In a robot's wrist a reducer sits in one side of a fork. One part must hold it there and carry its input shaft in two ball bearings, 10 × 22 × 6 mm.

Datum: the fork's seat face, z outward.
- Fork: 104.4 mm recess, twelve M3 on a 97 mm circle.
- Reducer case: end face at z 0, 52 mm bore, twelve M3 on an 84 mm circle. First holes of both circles lie on the belt's line.
- Reducer output: turns inside, 50.2 mm bore, ends at z −3.
- Shaft: bearings at z −19 to −13 and −8.5 to −2.5, collar below z −19.
- Pulley: 20 mm boss from z −1, 34 mm rim from z 4. The belt starts at z 5.5; its strands run 15 to 18 mm either side of its line.

Peak torque on the case is 107 N m. Dry, greased bearings. 150 a year.

The case's torque goes through this part into the fork, while the pulley leaves only 4 mm of height. I make a steel disc 103 mm across and 3.5 mm thick, so the pulley's rim clears it by 0.5 mm. C45 is turned from a sawn disc and drilled in a jig.

Two rings of twelve 3.4 mm holes take the M3 screws. The inner ring passes 107 / 0.042 / 12 = 212 N per screw, which needs 1.4 kN of preload at a friction of 0.15. With a screw on the belt's line and the next ones 30° away, the belt runs between the heads.

A 51.96 mm spigot, 2.5 mm high, centres the disc in the case and stays 0.5 mm off the turning output. A 30 mm hub reaches inward with both bearing seats. Between them an 18 mm shoulder, 4.5 mm long, parts the outer rings, so the shaft is located both ways.

The model, in build123d:

```python
"""Input flange. Its z counts outward from the wrist's centre: the fork's seat face, z 0 in the brief, lies at z 54 here."""

import math
from collections import namedtuple
from build123d import *

LEAD_IN = 0.5
FIT = 0.04  # play of a pilot in its seat, off the diameter
PRESS = 0.02  # interference of a bearing ring: seats N7, shafts m5; half of it on the smallest
PITCH = {3: 0.5, 4: 0.7, 5: 0.8, 6: 1, 8: 1.25, 10: 1.5, 12: 1.75, 14: 1, 16: 2, 20: 1.5, 22: 1.5}
CLEAR = {3: 3.4, 4: 4.5, 5: 5.5, 6: 6.6, 8: 9, 10: 11, 12: 13.5, 16: 17.5}
HP_TUBE = 6.35
PITCH[HP_TUBE] = 0.907
Bolts = namedtuple("Bolts", "size count circle start")
Reducer = namedtuple("Reducer", "outside pilot length flange case_bolts output output_bolts spigot input ratio grams")
REDUCER_5 = Reducer(90, 52, 29, (8.5, 29), Bolts(3, 12, 84, 0), 70, Bolts(3, 12, 62, 15), 0, 10, 100, (380, 380, 70))  # size 20, hat type, without input bearings; clocked so that the belt runs between the case screws' heads
OUTPUT_5_Y = -25
INPUT_FLANGE, INPUT_FLANGE_BOLTS = (103, 3.5, 30, 2.5), Bolts(3, 12, 97, 0)  # diameter, thickness, hub, spigot: holds reducer 5 in the fork, and its input bearings
REDUCER_BOSS_Y = REDUCER_5.length - OUTPUT_5_Y
BEARING_6 = (10, 22, 6)
BEARING_5_INPUT_Y = (35, 45.5)
BEARING_SHOULDER = 18
WAYS = {"+X": ((1, 0, 0), (0, 1, 0)), "-X": ((-1, 0, 0), (0, -1, 0)), "+Y": ((0, 1, 0), (-1, 0, 0)), "-Y": ((0, -1, 0), (1, 0, 0)), "+Z": ((0, 0, 1), (1, 0, 0)), "-Z": ((0, 0, -1), (1, 0, 0))}
Seat = namedtuple("Seat", "name plane d rise fit", defaults=(False,))  # a round cut that rises from its floor; a fit is H7, with a lead-in at its mouth
Flat = namedtuple("Flat", "name plane width height rise corner", defaults=(0,))  # a pad that is faced; with a corner radius, a pocket
Holes = namedtuple("Holes", "name plane spots d depth kind through", defaults=("drill", False))  # kind: drill, flat, tap, ream or sink


def facing(way, x=0, y=0, z=0):
    """The plane through a point that looks that way. On upright planes the second coordinate points up."""
    return Plane((x, y, z), x_dir=WAYS[way][1], z_dir=WAYS[way][0])


def polar(r, angle):
    return r * math.cos(math.radians(angle)), r * math.sin(math.radians(angle))


def circle_of(bolts):
    return [polar(bolts.circle / 2, bolts.start + 360 * k / bolts.count) for k in range(bolts.count)]


def corners(width, height):
    return [(u * width / 2, v * height / 2) for u, v in ((1, 1), (-1, 1), (-1, -1), (1, -1))]


def run_out(holes):
    """How far the drill goes on under a blind thread or a blind reamed hole."""
    return 0 if holes.through else 3 * PITCH[holes.d] if holes.kind == "tap" else 1 if holes.kind == "ream" else 0


def cutters(f):
    """What a seat, a flat or a set of holes takes away."""
    if isinstance(f, Flat):
        return [Solid.extrude(f.plane * outline(corners(f.width, f.height), f.corner), f.plane.z_dir * f.rise)]
    r = f.d / 2
    if isinstance(f, Seat):
        wall = [(r, f.rise - LEAD_IN), (r + 2 * LEAD_IN, f.rise + LEAD_IN)] if f.fit else [(r, f.rise)]
        return [f.plane * spun([(0, 0), (r, 0), *wall, (0, wall[-1][1])])]
    steps = [(r, 0), (r - f.depth, -f.depth)] if f.kind == "sink" else [(r, -f.depth - 0.5 * f.through)]
    if run_out(f):
        core = r - (PITCH[f.d] / 2 if f.kind == "tap" else 0.1)
        steps += [(core, -f.depth), (core, -f.depth - run_out(f))]
    tool = spun([(0, 0.5), (r, 0.5), *steps, (0, steps[-1][1])])
    return [f.plane.location * Pos(*spot) * tool for spot in f.spots]


def cut_features(features):
    """Takes seats and flats, then holes, out of the part that is being built."""
    for holes in (False, True):
        if tools := [tool for f in features if isinstance(f, Holes) == holes for tool in cutters(f)]:
            add(tools, mode=Mode.SUBTRACT, clean=False)


def spun(points, rounded=(), radius=0):
    """A solid of revolution about z from its half section (r, z); the corners listed are rounded."""
    return Solid.revolve(Plane.XZ * outline(points, {k: radius for k in rounded}), 360, Axis.Z)


def outline(points, radii=0):
    """A polygon as a face, with one radius at all its corners or {corner: radius}."""
    radii = radii if isinstance(radii, dict) else dict.fromkeys(range(len(points)), radii)
    with BuildSketch() as sketch:
        Polygon(*points, align=None)
        for k, radius in radii.items():
            if radius:
                fillet(sketch.vertices().sort_by_distance((*points[k], 0))[0], radius)
    face = sketch.face()
    return face if face.normal_at().Z > 0 else -face


def stepped(steps, edge=LEAD_IN, bore=False):
    """One side of a turned section from steps (diameter, z from, z to), with every outside corner broken."""
    out, sign = [], -1 if bore else 1
    for k, (d, z0, z1) in enumerate(steps):
        r = d / 2
        proud = [not 0 <= j < len(steps) or sign * (d - steps[j][0]) > 0 for j in (k - 1, k + 1)]
        broken = [min(edge, abs(d - steps[j][0]) / 4) if 0 <= j < len(steps) else edge for j in (k - 1, k + 1)]
        out += [(r - sign * broken[0], z0), (r, z0 + broken[0])] if proud[0] else [(r, z0)]
        out += [(r, z1 - broken[1]), (r - sign * broken[1], z1)] if proud[1] else [(r, z1)]
    return out


def turned(outside, inside=(), edge=LEAD_IN):
    """Revolves a stepped outside and a stepped bore."""
    hollow = stepped(inside, edge, True) if inside else [(0, outside[0][1]), (0, outside[-1][2])]
    return spun(stepped(outside, edge) + hollow[::-1])


def cleared(name, plane, bolts, depth):
    return Holes(name, plane, circle_of(bolts), CLEAR[bolts.size], depth, "drill", True)


Turned = namedtuple("Turned", "outside inside holes edge", defaults=((), (), LEAD_IN))  # steps (diameter, z from, z to)


def top(z):
    return facing("+Z", z=z)


def bearing_seats(first, second, end):
    """The bore of two 6900, one on each side of a shoulder."""
    seat, width = BEARING_6[1] - PRESS / 2, BEARING_6[2]
    return [(seat, first, first + width), (BEARING_SHOULDER, first + width, second), (seat, second, end)]


INPUT_FLANGE_FACE = REDUCER_BOSS_Y + INPUT_FLANGE[1]
INPUT_FLANGE_SIZES = Turned(
    [(INPUT_FLANGE[2], BEARING_5_INPUT_Y[0], REDUCER_BOSS_Y - INPUT_FLANGE[3]), (REDUCER_5.pilot - FIT, REDUCER_BOSS_Y - INPUT_FLANGE[3], REDUCER_BOSS_Y), (INPUT_FLANGE[0], REDUCER_BOSS_Y, INPUT_FLANGE_FACE)],
    bearing_seats(*BEARING_5_INPUT_Y, INPUT_FLANGE_FACE),
    [cleared(name, top(INPUT_FLANGE_FACE), bolts, INPUT_FLANGE[1]) for name, bolts in (("fork screws", INPUT_FLANGE_BOLTS), ("screws of reducer 5", REDUCER_5.case_bolts))], 0.3)
piece = INPUT_FLANGE_SIZES

with BuildPart() as part:
    add(turned(piece.outside, piece.inside, piece.edge))
    cut_features(piece.holes)

result = part.part
```
